We need the lid over the nose bay of a small camera glider, opened by hand at every battery change; 10,000 a year. With x aft from the nose, y to the right and z up from the belly, the pod offers a seat at z 39.3 from x 30.4 to 111, a front wall at x 20.7 whose foot, at z 46, slopes down to the seat, and a rear face sloping up to x 121.3 at z 59. The front wall has a pocket 15.2 wide and 4.5 deep, roofed at z 52.4, with a 2 mm aerial stem standing in it at x 18.5. A 5 x 2 mm magnet lies flush in the seat at x 106. The bay is 41 wide and ends at a cross wall at x 101. The battery, 19 wide, reaches z 49 from x 23 to 91. A connector 10.2 wide and 5.2 high lies on the seat at y -11, from x 100 to 118, and so runs on into an opening in the pod's rear face. Outside, the lid continues the pod, whose top rises from z 56 to 63. Suction is about 0.6 N.

The lid gets knocked and dropped in the field and carries almost no load, so it is steam-moulded foam like the pod around it. A tongue 15 wide and 3 thick goes under the pocket's roof, and a magnet at x 106 holds the rear, so one hand lifts it. The tongue is slit 3 mm wide to pass the aerial stem.

The battery stands almost 10 mm above the seat, so the underside is hollowed, leaving a roof 6 to 8 mm thick. A lip 3 mm deep drops into the bay just ahead of the cross wall, with 0.2 mm of play to it, and keeps the lid from shifting. Its rear corner is cut away at a slant, because the lid swings in about its front edge and a square lip would catch on that wall. A recess 11.2 wide and 6 high roofs the connector.

The model, in build123d:

```python
"""Battery hatch."""

import functools
import math
from bisect import bisect
from itertools import accumulate
from build123d import *

ADD, CUT, KEEP = Mode.ADD, Mode.SUBTRACT, Mode.INTERSECT
ON_BASE = (Align.CENTER, Align.CENTER, Align.MIN)
FAR = 40  # a y that lies outside the pod
PLAY = 0.1  # a side, where one moulding slides into another
GLUE = 0.05  # a side, in a glued seat
ROOT_Y = 26
ROOT_Z = 62.5
ROOT_LE, ROOT_TE = 122.5, 283.5
WING_FOIL = [  # per cent of the chord: station, upper side, lower side
    (1, 1.3, -0.95), (4, 2.65, -1.4), (10, 4.15, -1.5), (20, 5.6, -1.3), (30, 6.15, -1.1), (45, 5.9, -0.6), (60, 4.8, -0.1), (76, 3.1, 0.25), (88, 1.65, 0.25)]
EDGE_T, EDGE_ROUND, TIP_BLUNT = 3, 0.85, 0.9  # the edges of wing and tail are as thick as the beads need to fill them
POD_ROWS = [
    (-3, 13.4, 13.6, 51.2, 37, 5.5, 4), (13, 16.9, 10.2, 54.6, 36, 5.3, 4), (31, 20, 6.8, 57.4, 34.5, 5, 4), (49, 22.4, 4.2, 59.3, 33, 5, 4),
    (70, 24.3, 2, 60.8, 31.5, 5, 4.1), (95, 25.6, 0.6, 61.9, 30, 5.2, 4.2), (120, 26.2, 0, 63, 28.5, 5.6, 4.3), (145, 26.3, 0, 66, 27.5, 6.5, 4.3),
    (170, 26.3, 0.1, 70, 26.5, 7.5, 4.3), (195, 26.2, 0.7, 73, 26, 8, 4.3), (220, 25.7, 2.1, 74, 25.5, 8, 4.3), (245, 23.7, 4.8, 74, 25, 8, 4.2),
    (267, 20.2, 8, 74, 24.5, 8, 3.8), (287, 15.6, 11, 74, 24, 7, 3.1), (308, 8.6, 13.8, 74, 23, 5, 2.3)]
POD_LEAN = 1
NOSE_X, NOSE_Z, NOSE_TILT, NOSE_R = 2.6, 32.5, 8, 2.5
POD_END = 304.5
TRANSOM = [(ROOT_TE, ROOT_Z + 0.4), (288.5, 50), (295, 39.5), (POD_END, 31)]
BAY_PLAN = [(22.5, 13.5), (31, 15.3), (49, 17.8), (67, 19.6), (95, 20.5), (222, 20.5), (245, 18.3), (255, 16.5)]
BULKHEAD_X = (101, 124)
HATCH_Z = 39.3
BATTERY_HATCH = [(20.7, 70), (20.7, 46), (30.4, HATCH_Z), (111, HATCH_Z), (121.3, 59), (121.3, 70)]
BATTERY_HATCH_ROOM = dict(x=(19, 95), half=(12, 19), top=(49.6, 55))
BATTERY_TONGUE = dict(x=16.7, half=7.5, z=(49.4, 52.4))
CENTRE_HATCH_Z = 62
HATCH_LIP, HATCH_LEAD = 3, 2.4
BELLY_HATCH_Z = 14
MAGNET_D, MAGNET_T = 5, 2  # a tongue holds each hatch in front and a pair of magnets behind
MAGNET_SEATS = dict(battery=(106, HATCH_Z), centre=(224.5, CENTRE_HATCH_Z), belly=(259.5, BELLY_HATCH_Z))
AERIAL_STEM = 2
XT30_Y = -11
XT30_SIZE = (8, 10.2, 5.2)
XT30_ROOM = (XT30_SIZE[1] + 1, XT30_SIZE[2] + 0.8)


def about(middle, size):
    return middle - size / 2, middle + size / 2


def widened(span, by):
    return span[0] - by / 2, span[1] + by / 2


def block(x, y, z, mode=ADD):
    """A box between two x, two y and two z."""
    spans = [sorted(s) for s in (x, y, z)]
    with Locations(tuple(s[0] for s in spans)):
        return Box(*(s[1] - s[0] for s in spans), align=(Align.MIN,) * 3, mode=mode)


def rod(start, end, d, mode=ADD):
    run = Vector(end) - Vector(start)
    with Locations(Plane(origin=start, z_dir=run)):
        return Cylinder(d / 2, run.length, align=ON_BASE, mode=mode)


def outline(points, radius=0):
    """A face on z = 0 through points; radius rounds all corners, or each by its own."""
    face = Face(Wire.make_polygon(points))
    for point, r in zip(points, radius if isinstance(radius, tuple) else [radius] * len(points)):
        if r:
            face = face.fillet_2d(r, [face.vertices().sort_by_distance(point)[0]])
    return face if face.normal_at().Z > 0 else -face


def side_prism(points, y, radius=0, draft=0, mode=ADD):
    """A side view (x, z) drawn from y[0] to y[1], narrowing by the draft."""
    plane = Plane(origin=(0, y[0], 0), x_dir=(1, 0, 0), z_dir=(0, 1, 0))
    return extrude(plane * outline([(x, -z) for x, z in points], radius), y[1] - y[0], taper=draft, mode=mode)


def plan_prism(points, z, radius=0, draft=0, mode=ADD):
    """A plan view (x, y) drawn from z[0] to z[1], narrowing by the draft."""
    face = Pos(0, 0, z[0]) * outline(points, radius)
    return extrude(face if z[1] > z[0] else -face, abs(z[1] - z[0]), taper=draft, mode=mode)


def corners(a, b):
    return [(a[0], b[0]), (a[1], b[0]), (a[1], b[1]), (a[0], b[1])]


def only(part):
    """The one solid that a builder holds."""
    (solid,) = part.solids()
    return solid


def hull_section(x, half, low, high, mid, above, below, lean):
    """A rounded-off rectangle across x, widest at mid, whose sides lean in from there."""
    edges, steps = [], 16
    for height, power in ((high - mid, above), (low - mid, below)):
        inset = math.tan(math.radians(lean)) * abs(height)
        turns = [k * math.pi / 400 for k in range(401)]
        rise = [abs(math.sin(t)) ** (2 / power) if 0 < k < 400 else 0 for k, t in enumerate(turns)]
        fine = [Vector(x, (half - inset * r) * math.copysign(abs(math.cos(t)) ** (2 / power), math.cos(t)), mid + height * r) for t, r in zip(turns, rise)]
        run = [0, *accumulate((b - a).length for a, b in zip(fine, fine[1:]))]
        spots = [(bisect(run, s := run[-1] * k / steps) - 1, s) for k in range(1, steps)]
        points = [fine[0], *(fine[i] + (fine[i + 1] - fine[i]) * ((s - run[i]) / (run[i + 1] - run[i])) for i, s in spots), fine[-1]]
        ways = [Vector(0, -inset, way * height).normalized() * (run[-1] / steps) for way in (1, -1)]
        edges.append(Edge.make_spline(points, ways, parameters=list(range(steps + 1)), scale=False))
    return Wire(edges)


def foil_section(upper, lower, place):
    """An aerofoil through (x, height) points that run from behind its nose to its trailing edge, which is rounded; lower begins at the nose."""
    tail, r = upper[-1]
    profile = [(tail - EDGE_ROUND * r, r), *upper[-2::-1], *lower[:-1], (tail - EDGE_ROUND * r, -r)]
    stations = [math.sqrt(max(x - lower[0][0], 0) / (profile[0][0] - lower[0][0])) for x, _ in profile]
    knots = [1 - s if k < len(upper) else 1 + s for k, s in enumerate(stations)]
    points = [place(*p) for p in profile]
    edge = Edge.make_bezier(points[-1], *(place(tail + EDGE_ROUND * r / 3, h) for h in (-0.8 * r, 0.8 * r)), points[0])
    return Wire([Edge.make_spline(points, parameters=knots), edge])


def wing_section(y, nose, tail):
    chord = tail - nose
    rows = [*WING_FOIL, (100, 0, 0)]
    blunt = TIP_BLUNT * (1 - chord / (ROOT_TE - ROOT_LE))
    extra = [EDGE_T / 2 * f / 100 + blunt * min(1, math.sqrt(f / 4)) * (1 - f / 100) for f, _, _ in rows]
    upper = [(nose + chord * f / 100, chord * up / 100 + more) for (f, up, _), more in zip(rows, extra)]
    lower = [(nose + chord * f / 100, chord * down / 100 - more) for (f, _, down), more in zip(rows, extra)]
    return foil_section(upper, [(nose, 0), *lower], lambda x, h: Vector(x, y, h))


@functools.cache
def centre_skin():
    """The stretch of wing that belongs to the pod."""
    return Pos(0, 0, ROOT_Z) * Solid.extrude(Face(wing_section(-ROOT_Y, ROOT_LE, ROOT_TE)), (0, 2 * ROOT_Y, 0))


@functools.cache
def pod_loft():
    return Solid.make_loft([hull_section(*row, POD_LEAN) for row in POD_ROWS])


@functools.cache
def pod_skin():
    with BuildPart() as pod:
        add(pod_loft())
        nose = Plane(origin=(NOSE_X, 0, NOSE_Z), z_dir=(math.cos(math.radians(NOSE_TILT)), 0, math.sin(math.radians(NOSE_TILT))))
        split(bisect_by=nose)
        fillet(pod.faces().filter_by(GeomType.PLANE).sort_by(Axis.X)[0].edges(), NOSE_R)
        deck = [(ROOT_LE + 3, 90), (ROOT_LE + 3, TRANSOM[0][1])]
        side_prism([*deck, *TRANSOM, (POD_END, 0), (320, 0), (320, 90)], (-FAR, FAR), radius=(0, 0, 0, 30, 30, 0, 0, 0, 0), mode=CUT)
        add(centre_skin())
    return only(pod)


def magnet_pocket(name):
    x, z = MAGNET_SEATS[name]
    rod((x, 0, z), (x, 0, z + (-MAGNET_T if name == "belly" else MAGNET_T)), MAGNET_D + 2 * GLUE, CUT)


def tongue(size, root):
    """A hatch's front tongue, with a lead-in."""
    low, high = size["z"]
    side_prism(corners((size["x"], root), (low, high)), (-size["half"], size["half"]), radius=(1.2, 0, 0, 1.2))


@functools.cache
def battery_hatch_room():
    room = BATTERY_HATCH_ROOM
    ends = [Plane.YZ.offset(x) * outline([(-half - 1, 30), (half + 1, 30), (half, top), (-half, top)], (0, 0, 4, 4)) for x, half, top in zip(room["x"], room["half"], room["top"])]
    return Solid.make_loft([end.outer_wire() for end in ends])


with BuildPart() as hatch:
    add(pod_skin())
    side_prism(BATTERY_HATCH, (-FAR, FAR), mode=KEEP)
    half = BAY_PLAN[4][1] - 2 * PLAY
    front, rear, low = BATTERY_HATCH_ROOM["x"][1] + 0.5, BULKHEAD_X[0] - 2 * PLAY, HATCH_Z - HATCH_LIP
    plan_prism(corners((front, rear), (-half, half)), (HATCH_Z, low), 1, draft=8)  # locates it between the walls
    side_prism([(rear + 1, low + HATCH_LEAD + 0.5), (rear - HATCH_LEAD - 1, low - 1.5), (rear + 1, low - 1.5)], (-FAR, FAR), mode=CUT)  # leads it past the bulkhead
    block((front - 2, BULKHEAD_X[1]), about(XT30_Y, XT30_ROOM[0]), (low - 1, HATCH_Z + XT30_ROOM[1]), CUT)  # roofs the XT30
    add(battery_hatch_room(), mode=CUT)
    tongue(BATTERY_TONGUE, BATTERY_HATCH[0][0] + 1)
    block((0, BATTERY_HATCH[0][0]), about(0, AERIAL_STEM * 1.5), widened(BATTERY_TONGUE["z"], 1), CUT)  # passes the aerial
    magnet_pocket("battery")

result = only(hatch)
```
